A small washing trough stands over the floor pan of a food machine, on one leg at each end. Eighty legs a year. The same leg should serve both ends.

Datum is the pan's top, at the outer face of the trough's end plate. The end plate is flat, upright and 3 mm thick. Its lower edge is 46 above the pan and about 50 wide there, and its sides open at 60° until it is 134 wide at 117. The pan is 1.9 sheet, can be drilled to suit, and is free for 60 mm out from the trough. You can reach under it. Over it at the rear, four pipes come 25 out of the end plate, 42 either side of the middle, 135 and 165 above the pan. Their fittings are 21 across and reach 47 out.

Full of water with its drain blocked, the trough puts about 60 N on each leg. The front leg also carries a laser sensor, 12 deep, on two M3 x 16 screws. They stand 20 left of the middle, 70 and 92 above the pan. Everything here is wet daily, with water and cake acids.

An angle bracket is enough: a foot on the pan and an upright against the end plate. It is laser cut and folded once from 316, because it is wet every day.

The upright is 105 mm high, so it overlaps the end plate by 59 mm, which leaves plenty of edge to weld. At 95 mm wide it keeps the trough from rocking sideways. The foot reaches out 40 mm. Its two 6.6 mm holes are 56 mm apart and 26 mm out from the trough, where a driver comes straight down on M6 screws. At the rear, drive them before the pipe fittings go on: those leave only 3.5 mm beside the screw's axis.

60 N would allow thinner sheet, but the sensor doesn't. Its 16 mm screws pass through 12 mm of housing and leave 4 mm to grip, so I take 4.76 mm plate and tap the M3 holes directly into it. There is then no nut to lose behind the leg. Both legs have these threads, and at the rear they take no screws. That costs less than keeping two parts. But left empty, they would open into the joint behind the upright, and let in wash water and cake acids that nobody can clean out. So that joint is welded all round, and the two rear threads are then filled with food-grade silicone. The model shows the leg as it goes to the welder, with both M3 holes open.

The part in build123d (millimetres):

```python
"""Trough leg."""

from build123d import *

RIGHT = (1, 0, 0)
BACK = (0, 1, 0)
DOWN = (0, 0, -1)
THIN = 4.76
CLEAR = {3: 3.4, 4: 4.5, 5: 5.5, 6: 6.6, 8: 9, 10: 11, 12: 13.5, 16: 16.5, 22: 22.3}
PAN_Z = 800
LEG_T, LEG_W, LEG_TOP, LEG_FOOT, LEG_SCREWS = THIN, 95, 905, 40, [(x, -26) for x in (-28, 28)]
LASER_X = -20
LASER_SCREW_ZS = (870, 892)


def aim(point, way, across=None):
    """A place whose z axis points along way."""
    return Location(Plane(tuple(point), x_dir=across or (BACK if abs(Vector(way).X) > 0.9 else RIGHT), z_dir=way))


def drill(points, way, d, depth):
    """Holes into the face that looks along way."""
    with Locations(*[aim(p, way) for p in points]):
        Cylinder(d / 2, depth, align=(Align.CENTER, Align.CENTER, Align.MAX), mode=Mode.SUBTRACT)


def folded(points, t):
    """The section of a sheet whose outside follows the points, counter-clockwise; each bend has an inside radius of t."""
    points = [Vector(p) for p in points]
    ways = [(b - a).normalized() for a, b in zip(points, points[1:])]
    normals = [Vector(-way.Y, way.X) for way in ways]
    mitres = [normals[0], *[(a + b) / (1 + a.dot(b)) for a, b in zip(normals, normals[1:])], normals[-1]]
    inside = [p + mitre * t for p, mitre in zip(points, mitres)]
    with BuildSketch() as section:
        Polygon(*points, *inside[::-1], align=None)
        for k in range(1, len(points) - 1):
            radii = (2 * t, t) if ways[k - 1].cross(ways[k]).Z > 0 else (t, 2 * t)
            for corner, radius in zip((points[k], inside[k]), radii):
                fillet(section.vertices().sort_by_distance(corner)[0], radius)
    return section.sketch


def along_x(sketch, x0, x1, mode=Mode.ADD):
    """Extrudes a sketch drawn in y and z."""
    extrude(Plane.YZ.offset(x0) * sketch, amount=x1 - x0, dir=RIGHT, mode=mode)


with BuildPart() as leg:
    along_x(folded([(-LEG_FOOT, 0), (0, 0), (0, LEG_TOP - PAN_Z)], LEG_T), -LEG_W / 2, LEG_W / 2)
    drill([(x, y, 0) for x, y in LEG_SCREWS], DOWN, CLEAR[6], LEG_T)
    drill([(LASER_X, 0, z - PAN_Z) for z in LASER_SCREW_ZS], BACK, 3, LEG_T)  # M3; at the rear, filled with silicone after welding

result = leg.part
```
